A conveyor belt is tensioned by moving the fixed shaft of its tail roller. One of these parts sits on each end of that shaft, outside the side plate.

- Shaft end: 20 mm in diameter, reaching 32 mm beyond the plate, with a 10.5 mm cross hole 15.5 mm from the plate.
- The shaft slides in a level slot in the plate and must not turn.
- An M10 x 100 screw lies level, along the belt, and pushes against a fixed stop 60 mm from the shaft's axis.
- Belt pull: 400 N on each end.
- Adjusted with a spanner; washed daily.
- 80 needed a year.

The M10 screw has to push the shaft outward and also keep it from turning. Both follow if it passes straight through the shaft's cross hole, with its thread in a block around the shaft.

The block is 35 mm square 304 bar sawn 30 mm long, so all its outer faces but the cuts come from the bar. It fits the 32 mm of free shaft with a little play at the plate. A 20.25 mm bore slides on by hand.

About 7.4 mm of wall remains on each side of the bore. Both walls are tapped, which gives nearly five turns of thread in each, ample for 400 N. The flat outer face also gives a locknut its seat.

The model, in FreeCAD:

```python
"""Take-up block. The shaft runs along z and the screw along x; the origin is where their axes cross, 15.5 mm from the plate."""

import FreeCAD as App
import Part
from FreeCAD import Vector

TAKE_UP = 35
TAKE_UP_W = 30
TAKE_UP_BORE = 20.25

block = Part.makeBox(TAKE_UP, TAKE_UP, TAKE_UP_W, Vector(-TAKE_UP / 2, -TAKE_UP / 2, -TAKE_UP_W / 2))
block = block.cut(Part.makeCylinder(TAKE_UP_BORE / 2, TAKE_UP_W + 2, Vector(0, 0, -TAKE_UP_W / 2 - 1)))
block = block.cut(Part.makeCylinder(10 / 2, TAKE_UP + 2, Vector(-TAKE_UP / 2 - 1, 0, 0), Vector(1, 0, 0)))

result = block
Part.show(result)
```
